- Short shaft in a robot's wrist. A mitre gear drives it, and it turns the large wheel that tilts the tool.
- Places from the inner end face:
  - mitre gear, bore 24 mm, 8 mm keyway, 0 to 27.5 mm; the inner bearing sits on this gear's hub
  - spacer, bore 24.1 mm, 28 to 46 mm
  - large wheel, module 2, 96 teeth, shift −0.3: face 47 to 67 mm, centre distance 110 mm
  - taper roller bearing 15 × 35 × 11.75, from 69 mm
- Torque 75 N m peak, 29 N m continuous, reversing.
- Mesh play 0.04 mm, gear oil.
- Quantity: 1,800 a year.

A centre distance of 110 mm at module 2 leaves 14 teeth for the pinion. Its root is 24.2 mm across, so it is cut on the shaft itself. The teeth are 22 mm wide and overlap the wheel by 1 mm at each side. At 75 N m they carry 5.4 kN, about 380 MPa at the root: case-hardened 16MnCr5.

Next to the teeth the shaft is 23.8 mm, just under the root, so the hob runs out. The mitre seat beyond it is ground to 24.03 mm. Pressed on, the gear holds roughly 270 N m, with an 8 × 7 × 25 key as a second hold.

The pinion's inner face backs the spacer, so the bearing's thrust passes into the shaft without a nut. At the outer end a 20 mm shoulder and a 15.012 mm journal take the other bearing, which carries about 3.8 kN. Journals and flanks are ground after hardening.

CAD program (build123d, mm):

```python
"""Cross shaft 5. z runs outward from the apex of its mitre gear, so the inner end face lies at z = 27."""

import math
from collections import namedtuple
from build123d import *

X = Vector(1, 0, 0)
Z = Vector(0, 0, 1)
ORIGIN = (0, 0, 0)
FOREARM_L = 960  # long enough for a cut to go right through a piece
TIGHT = 0.03  # on a shaft that is pressed in
SNUG = 0.012  # on a journal that takes a bearing
LEAD = 0.5
STOCK = 3
CARBIDE_POINT = 140


def facing(spot, way):
    """The plane through spot that looks along way."""
    first = Z if abs(way.X) > 0.5 else X
    return Plane(spot, x_dir=first - way * first.dot(way), z_dir=way)


def at(spot, way=Z, spin=0):
    return facing(spot, way).location * Rot(0, 0, spin)


def polar(radius, angle):
    return radius * math.cos(math.radians(angle)), radius * math.sin(math.radians(angle))


def oblong(u0, u1, v0, v1, r=0):
    return [(u0, v0, r), (u1, v0, r), (u1, v1, r), (u0, v1, r)]


def corners(points):
    """Each corner (u, v, radius) as the points that draw it: one if sharp, two for a chamfer (radius under 0), three for an arc."""
    drawn = []
    for before, here, after in zip(points[-1:] + points[:-1], points, points[1:] + points[:1]):
        p, r = Vector(here[:2]), here[2] if len(here) > 2 else 0
        a, b = (Vector(before[:2]) - p).normalized(), (Vector(after[:2]) - p).normalized()
        half = math.acos(max(-1, min(1, a.dot(b)))) / 2
        if r > 0:
            drawn.append([p + a * (r / math.tan(half)), p + (a + b).normalized() * (r / math.sin(half) - r), p + b * (r / math.tan(half))])
        else:
            drawn.append([p - a * r, p - b * r] if r else [p])
    return drawn


def outline(points, plane=Plane.XY):
    if sum(p[0] * q[1] - q[0] * p[1] for p, q in zip(points, points[1:] + points[:1])) < 0:
        points = points[::-1]
    drawn = corners(points)
    with BuildSketch(plane) as sketch:
        with BuildLine():
            for corner, following in zip(drawn, drawn[1:] + drawn[:1]):
                if len(corner) > 1:
                    (ThreePointArc if len(corner) == 3 else Line)(*corner)
                Line(corner[-1], following[0])
        make_face()
    return sketch.sketch


def half_section(profile, centre=ORIGIN, way=Z):
    radial = facing(centre, way).x_dir
    return outline([(p[0] / 2, *p[1:]) for p in profile], Plane(centre, x_dir=radial, z_dir=radial.cross(way)))


def turn(profile, centre=ORIGIN, way=Z, mode=Mode.ADD):
    """Revolves a profile of (diameter, place along the axis, corner)."""
    revolve(half_section(profile, centre, way), Axis(centre, way), mode=mode)


def sleeve(bore, d, z0, z1, edge=0):
    return [(bore, z0, -edge if bore else 0), (d, z0, -edge), (d, z1, -edge), (bore, z1, -edge if bore else 0)]


def stepped(start, outside, inside=(), lead=LEAD):
    """The profile of a turned piece from its steps (diameter, where it ends), with a lead-in on every edge that stands out."""

    def line(steps, sign):
        points, z = [], start
        for k, (d, end) in enumerate(steps):
            proud = [j not in range(len(steps)) or sign * (d - steps[j][0]) > 3 * LEAD for j in (k - 1, k + 1)]
            points += [(d, z, -lead * proud[0]), (d, end, -lead * proud[1])]
            z = end
        return points

    return line(outside, 1) + (line(inside, -1) if inside else [(0, start), (0, outside[-1][1])])[::-1]


Cut = namedtuple("Cut", "kind way spots d depth inner pitch point", defaults=(0, 0, 0, CARBIDE_POINT))


def slotted(way, ends, width, depth):
    return Cut("slot", way, ends, width, depth)


def pilot_hole(cut):
    """Diameter and depth of what is drilled for a hole."""
    return {"drill": (cut.d, cut.depth), "ream": (cut.d - 0.2, cut.depth + 1), "tap": (cut.d - cut.pitch, cut.depth + 2 * cut.pitch)}[cut.kind]


def cutter(cut):
    """What one round feature takes away."""
    d, depth, over = cut.d, cut.depth, 1
    if cut.kind in ("face", "spot"):
        profile = sleeve(cut.inner, d, 0, depth)
    elif cut.kind == "spigot":
        profile = [(d - 2 * (LEAD + over), over), (d, -LEAD), (d, -depth), (d + 12 * STOCK, -depth), (d + 12 * STOCK, over)]
    elif cut.kind == "seat":
        profile = [(0, 0), (d + 2 * LEAD, 0), (d, -LEAD), (d, -depth), (0, -depth)]
    elif cut.kind == "sink":
        profile = sleeve(0, d, -depth, 0)
    else:
        core, deep = pilot_hole(cut)
        point = 0 if cut.inner else core / 2 * math.tan(math.radians(90 - cut.point / 2))
        below = [(core, -depth), (core, -deep)] if core < d else []
        profile = [(0, over), (d, over), (d, -depth), *below, (0, -deep - point)]
    with BuildPart() as tool:
        turn(profile)
    return tool.part


def stadium(a, b, way, width):
    plane = Plane((a + b) / 2, x_dir=b - a, z_dir=way)
    with BuildSketch(plane) as sketch:
        SlotCenterToCenter((b - a).length, width)
    return sketch.sketch


def machine(cuts):
    """Takes the machined features out of the part that is being built."""
    for cut in cuts:
        spots = [Vector(spot) for spot in cut.spots]
        if cut.kind in ("plane", "back"):
            plane, behind = facing(spots[0], cut.way), cut.kind == "back"
            flat = [plane.to_local_coords(spot) for spot in spots]
            us, vs, r = [p.X for p in flat], [p.Y for p in flat], cut.d / 2
            extrude(outline(oblong(min(us) - r, max(us) + r, min(vs) - r, max(vs) + r, r * behind), plane), cut.depth, dir=-cut.way if behind else cut.way, mode=Mode.SUBTRACT)
        elif cut.kind in ("slot", "close slot"):
            extrude(stadium(*spots, cut.way, cut.d), cut.depth, dir=-cut.way, mode=Mode.SUBTRACT)
        else:
            tool = cutter(cut)
            with Locations(*[at(spot, cut.way) for spot in spots]):
                add(tool, mode=Mode.SUBTRACT)


Gear = namedtuple("Gear", "module teeth shift")
CHEEK_PINION = Gear(2, 14, 0.3)
PRESSURE_ANGLE = 20
ROOT_ROUND = 0.3  # the depth of a mitre gap's round floor, in modules
BACKLASH = 0.02  # off each tooth, as set
Key = namedtuple("Key", "width height length sunk")  # DIN 6885 A
KEY_8 = Key(8, 7, 18, 4)
LONG_KEY_8 = KEY_8._replace(length=25)


def pitch_d(gear):
    return gear.module * gear.teeth


def tip_d(gear):
    return gear.module * (gear.teeth + 2 + 2 * gear.shift)


def flank(gear, addendum=1.0, dedendum=1.25, thinned=BACKLASH):
    """(radius, half the tooth's angle) up an involute flank, from the root."""
    m, z, alpha = gear.module, gear.teeth, math.radians(PRESSURE_ANGLE)
    base, root, tip = m * z / 2 * math.cos(alpha), m * (z / 2 + gear.shift - dedendum), m * (z / 2 + gear.shift + addendum)
    half = (math.pi / 2 + 2 * gear.shift * math.tan(alpha) - thinned / m) / z + math.tan(alpha) - alpha
    radii = [root + (tip - root) * k / 5 for k in range(6)]
    rolls = [math.acos(min(1, base / r)) for r in radii]
    return [(r, math.degrees(half - math.tan(a) + a)) for r, a in zip(radii, rolls)]


def toothed(gear, thinned):
    step, edges = 360 / gear.teeth, []
    for k in range(gear.teeth):
        rising, falling = [[polar(r, k * step + s * angle) for r, angle in flank(gear, 1.1, thinned=thinned)] for s in (-1, 1)]
        root, angle = flank(gear, thinned=thinned)[0]
        edges += [Edge.make_spline(rising), Edge.make_line(rising[-1], falling[-1]), Edge.make_spline(falling[::-1]), Edge.make_line(falling[0], polar(root, (k + 1) * step - angle))]
    return Wire(edges)


def cut_teeth(gear, z0, z1):
    gaps = Face(Wire.make_circle(tip_d(gear) / 2 + gear.module), [toothed(gear, BACKLASH)])
    extrude(Pos(0, 0, z0 - LEAD) * gaps, z1 - z0 + 2 * LEAD, dir=Z, mode=Mode.SUBTRACT, clean=False)


def cone_length(gear):
    return pitch_d(gear) / math.sqrt(2)


def mitre_gap(gear):
    """One flank of a mitre gear's gap on the back cone: (half its width, height over the pitch cone)."""
    spur = Gear(gear.module, gear.teeth * math.sqrt(2), 0)
    wall = [(w, h - cone_length(gear)) for h, w in (polar(r, 180 / spur.teeth - angle) for r, angle in flank(spur, 1.2, 1.25 - ROOT_ROUND))]
    return [(wall[0][0] * u, wall[0][1] + ROOT_ROUND * gear.module * v) for u, v in (polar(1, angle) for angle in (-75, -50, -25))] + wall


def cut_mitre_teeth(gear):
    ray, sections = (X + Z).normalized(), []
    for share in (0.6, 1.1):
        left, right = [[(h * share, s * w * share) for w, h in mitre_gap(gear)] for s in (1, -1)]
        with BuildSketch(Plane(ray * cone_length(gear) * share, x_dir=X - Z, z_dir=ray)) as section:
            with BuildLine():
                Spline(*left[::-1], *right)
                Line(left[-1], right[-1])
            make_face()
        sections.append(section.sketch)
    gap = loft(sections, ruled=True, mode=Mode.PRIVATE)
    with PolarLocations(0, gear.teeth, 180 / gear.teeth):
        add(gap, mode=Mode.SUBTRACT)


def keyseat(key, d, z):
    reach = (key.length - key.width) / 2
    return slotted(X, [(d / 2 + LEAD, 0, z - reach), (d / 2 + LEAD, 0, z + reach)], key.width, key.sunk + LEAD)


def keyway_top(key, d):
    return d / 2 + key.height - key.sunk + 0.3


Round = namedtuple("Round", "profile teeth mitre keyway cuts spline", defaults=(None, None, None, (), None))


def blank(piece):
    """Its profile; the rim that takes spur teeth keeps its edges."""
    return [p[:2] if piece.teeth and p[0] == tip_d(piece.teeth[0]) else p for p in piece.profile]


Size = namedtuple("Size", "bore d width")
B30202 = Size(15, 35, 11.75)
B32909 = Size(45, 68, 15)
CHEEK_Y = 97
WHEEL_Y = 74
WHEEL_W = 20
MITRE_FRONT, MITRE_SEAT = 27, 40  # a large mitre gear's front face and its bearing, from its apex
MITRE_END = MITRE_SEAT + B32909.width
COVER_BEARING_Y = CHEEK_Y - 1
CROSS_D = 24  # under the root of its pinion, so that the hob runs out freely
MITRE_KEY = 41.5
WHEEL_TOP = WHEEL_Y + WHEEL_W
COVER_JOURNAL = [(20, COVER_BEARING_Y), (B30202.bore + SNUG, COVER_BEARING_Y + B30202.width)]
CROSS_SHAFT_5 = Round(stepped(MITRE_FRONT, [(CROSS_D + TIGHT, MITRE_END + 3), (CROSS_D - 0.2, WHEEL_Y - 1), (tip_d(CHEEK_PINION), WHEEL_TOP + 1), *COVER_JOURNAL]),
                      (CHEEK_PINION, WHEEL_Y - 1, WHEEL_TOP + 1), cuts=[keyseat(LONG_KEY_8, CROSS_D, MITRE_KEY)])
piece = CROSS_SHAFT_5

with BuildPart() as part:
    turn(blank(piece))
    machine(piece.cuts)
    if piece.keyway:
        key, bore = piece.keyway
        extrude(outline(oblong(0, keyway_top(key, bore), -key.width / 2, key.width / 2)), FOREARM_L, both=True, mode=Mode.SUBTRACT)
    if piece.teeth:
        cut_teeth(*piece.teeth)
    if piece.mitre:
        cut_mitre_teeth(piece.mitre)
    if piece.spline:
        extrude(Face(toothed(piece.spline, 0)), FOREARM_L, dir=Z, mode=Mode.SUBTRACT, clean=False)

result = part.part
```
